This shaft carries the turn of a handwheel at the front of a grinding machine to a gear that rides on the wheel slide, with up to 33 N m (40 N x 69 mm x 11.875). Measured rearward from the back of the front panel, a 20 mm thick wall with a 25 mm bush and an 11 mm thick thrust bearing of 25 mm bore on each side, the riding gear (72 teeth, module 2, 16 mm wide, 96 mm above) sweeps from 926 to 1,052 mm, and a 20 mm plain bearing lies from 1,270 to 1,290 mm. In front of the panel sit a keyed gear 22 mm wide and two M20x1.5 nuts; the shaft enters from the rear through 46 mm holes in ribs up to 850 mm back. Oil mist and grit reach it; 40 a year.

The riding gear moves 110 mm with the slide, so the shaft has a long pinion instead of a sliding coupling. Its 24 teeth fit the 96 mm centre distance, and its 130 mm length covers the gear's sweep with 2 mm over at each end. The teeth are cut in the shaft itself. Their root, 43 mm across, stands above the 32 mm body, so the hob runs out freely.

The pinion's 52 mm tips would not pass the ribs, but they stay behind them; only the 32 mm body and the thinner front end go through. That body ends in a shoulder against the rear thrust bearing. In front follow a 25 mm journal with the gear's keyseat, then the M20 thread, whose nuts close the stack.

Behind the pinion a 20 mm journal reaches the rear bearing, so the pinion is held on both sides and does not hang from the front bush.

It is turned from 42CrMo4 and nitrided, which hardens the sliding teeth with little distortion over 1,364 mm; the journal is then ground.

The part in CadQuery (millimetres):

```python
"""Dresser shaft, along z with its front end at +z.

The back of the front panel is at z = 60: what lies 926 mm behind it is at z = -866.
"""

from math import acos, cos, degrees, pi, radians, sin, tan
import cadquery as cq

REAR_X = -1230
INFEED = (-50, 60)
FEED_D = 32
TAIL_JOURNAL = 19.97
FEED_PANEL_X = (60, 80)
FEED_JOURNAL = 24.98
JACK_FACE = (-47, -31)
SPLINE_M = 2
SPLINE_TEETH = 24
JACK_X = -895
KEYS = {25: (8, 7, 4)}  # DIN 6885: width, height, depth in the shaft


def inset(span, by):
    return span[0] + by, span[1] - by


def polar(r, angle):
    return r * cos(radians(angle)), r * sin(radians(angle))


def relief(d, pitch, shoulder, way):
    """The undercut between a shoulder and the thread that lies on the side way of it (DIN 76)."""
    r = round(d / 2 - 0.75 * pitch, 1)
    end = shoulder + way * (3 if pitch > 1.25 else 2)
    return [(r, shoulder), (r, end), (d / 2, end)]


def keyseat(d, length, middle):
    """The seat of a parallel key."""
    width, _, depth = KEYS[d]
    return cq.Workplane("YZ", origin=(d / 2 - depth, 0, middle)).slot2D(length, width, 90).extrude(depth)


def spur(module, count, span, play=0.08):
    """An involute gear, 20 degree pressure angle, with a tooth on +x."""
    pressure = radians(20)
    pitch = module * count / 2
    base, tip, root = pitch * cos(pressure), pitch + module, pitch - module * 1.25
    half_at_base = (pi / 2 - play) / count + tan(pressure) - pressure
    start = max(base, root)
    flank = [
        (r, degrees(half_at_base - tan(acos(base / r)) + acos(base / r)))
        for r in (start + (tip - start) * k for k in (0, 0.15, 0.4, 0.7, 1))
    ]
    foot, step = flank[0][1], 360 / count

    gear = cq.Workplane("XY", origin=(0, 0, span[0])).moveTo(*polar(root, -foot))
    for k in range(count):
        a = step * k
        rising = [polar(r, a - half) for r, half in flank]
        falling = [polar(r, a + half) for r, half in reversed(flank)]
        if start > root:
            gear = gear.lineTo(*rising[0])
        gear = (
            gear.spline(rising[1:], includeCurrent=True)
            .threePointArc(polar(tip, a), falling[0])
            .spline(falling[1:], includeCurrent=True)
        )
        if start > root:
            gear = gear.lineTo(*polar(root, a + foot))
        gear = gear.threePointArc(polar(root, a + step / 2), polar(root, a + step - foot))
    return gear.close().extrude(span[1] - span[0])


FEED_COLLAR = FEED_PANEL_X[0] - 11
CHECK_NUT_X = (112, 136)
SPLINE_X = tuple(JACK_X + face + travel for face, travel in zip(inset(JACK_FACE, -2), INFEED))

# Tail journal, shank, gear seat and check nut thread
tail, front = REAR_X + 2, SPLINE_X[0] - 2
profile = [
    (0, tail),
    (TAIL_JOURNAL / 2 - 1.5, tail),
    (TAIL_JOURNAL / 2, tail + 1.5),
    (TAIL_JOURNAL / 2, front),
    (FEED_D / 2 - 1, front),
    (FEED_D / 2, front + 1),
    (FEED_D / 2, FEED_COLLAR),
    (FEED_JOURNAL / 2, FEED_COLLAR),
    (FEED_JOURNAL / 2, CHECK_NUT_X[0]),
    *relief(20, 1.5, CHECK_NUT_X[0], 1),
    (20 / 2, CHECK_NUT_X[1] - 1),
    (20 / 2 - 1, CHECK_NUT_X[1]),
    (0, CHECK_NUT_X[1]),
]

shaft = (
    cq.Workplane("XZ")
    .polyline(profile)
    .close()
    .revolve(360, (0, 0, 0), (0, 1, 0))
    .cut(keyseat(25, 18, 102))
    .union(spur(SPLINE_M, SPLINE_TEETH, SPLINE_X))
)

result = shaft
```
